Each sprung wheel arm of a tracked vehicle swings on one pin that stands out from the hull.

- Datum: the flat 26 mm seat on the hull, with a blind M12 thread 17 mm deep.
- The arm has two plain bearings of 15 mm bore. Their flanges' outer faces lie 24.7 and 62.3 mm from the datum; their mouths are chamfered 1.2 mm.
- The arm needs about 0.4 mm of end float. A washer, 8.4 x 22 x 3 mm, keeps it on and must come off for service.
- The arm rocks through 18°.
- Worst case: 106 N m of bending from a sideways force on the wheel, plus 890 N across the pin, 43.5 mm from the datum.
- Mud and water.
- 2,000 a year.

The journal's root decides the material. It sees 106 N m plus 890 N x 19 mm, about 123 N m. On a 14.96 mm journal that is 123,000 / 329 = 374 MPa before any notch effect. Plain carbon steel leaves no margin, so I turn the pin from 42CrMo4 bar, bought hardened and tempered, and plate it. A 1.5 mm radius eases the root; the bearings' chamfered mouths make room for it.

From the seat to the shoulder the pin stays 21 mm thick, since bending grows toward the hull. The shoulder lies 24.5 mm from the seat and the end 62.5 mm, which gives the arm its 0.4 mm of float when the washer is screwed tight against the end.

A 16 mm long M12 stud fits the hull's thread. Two flats, 18 mm across, take a spanner. The free end is tapped M8, 16 mm deep, for the washer's screw.

CAD program (FreeCAD, mm):

```python
"""Pivot pin."""

import math

import FreeCAD as App
import Part
from FreeCAD import Vector

plate_t = 4.76
pitch = {3: 0.5, 4: 0.7, 5: 0.8, 6: 1, 8: 1.25, 10: 1.5, 12: 1.75}
relief_pitches = 1.5
gauge = 533
hull_half = 215
plate_v = 12.5
plate_out = plate_v + plate_t
axle_tap, axle_drill = 16, 20  # M8
pivot_d = 15
flange_t = 1
pivot_play = 0.04
thrust_play = 0.2
tube_half = plate_out + 0.5  # the flanges seat on the tube's turned ends, clear of the thickest plate and its coat, so the tube alone sets the 0.4 of float
pivot_out = tube_half + flange_t + thrust_play
boss = dict(m=12, h=8)
wall_v = hull_half - gauge / 2
pin_edge, boss_v = 0.4, wall_v + boss["h"]
pin_stud, pin_collar_d, pin_flats = 16, 21, 18
pivot_pin = dict(flats_l=12, shoulder=-pivot_out - boss_v, journal=pivot_d - pivot_play, length=pivot_out - boss_v, m=8, tap=axle_tap, drill=axle_drill,
                 blend=1.5)  # a radius at the journal's root: about 640 MPa there (374 x 1.7 for the notch), of 750, turning with the whole side on one wheel


def tapped_end(m, z, tap, drill, way=-1):
    """Half section of a blind tapped hole from the face at z, from its mouth to the axis."""
    core = round(m - pitch[m], 1) / 2
    return [(m / 2, z), (m / 2, z + way * tap), (core, z + way * tap), (core, z + way * drill), (0, z + way * (drill + 0.6 * core))]


def stud_end(m, length):
    """Half section of a threaded stud below z = 0, with its chamfer and relief."""
    root, relief = m / 2 - 0.7 * pitch[m], relief_pitches * pitch[m]
    return [(0, -length), (root, -length), (m / 2, 0.7 * pitch[m] - length), (m / 2, -relief), (root, -relief), (root, 0)]


size = pivot_pin

r, journal, length = pin_collar_d / 2, size["journal"] / 2, size["length"]
shoulder, blend = size["shoulder"], size["blend"]

# half section in the XZ plane: stud and collar, blend, journal and tapped hole
lower = [Vector(x, 0, z) for x, z in [*stud_end(boss["m"], pin_stud), (r, 0), (r, shoulder), (journal + blend, shoulder)]]
upper = [Vector(x, 0, z) for x, z in [(journal, shoulder + blend), (journal, length - pin_edge), (journal - pin_edge, length),
                                      *tapped_end(size["m"], length, size["tap"], size["drill"])]]
middle = blend * (1 - math.sqrt(0.5))
arc = Part.Arc(lower[-1], Vector(journal + middle, 0, shoulder + middle), upper[0]).toShape()
section = Part.Wire(Part.makePolygon(lower).Edges + [arc] + Part.makePolygon(upper + [lower[0]]).Edges)
pin = Part.Face(section).revolve(Vector(0, 0, 0), Vector(0, 0, 1), 360)

# wrench flats on the collar
for y in (pin_flats / 2, -pin_flats / 2 - r):
    pin = pin.cut(Part.makeBox(2 * r, r, size["flats_l"], Vector(-r, y, 0)))

result = pin
Part.show(result)
```
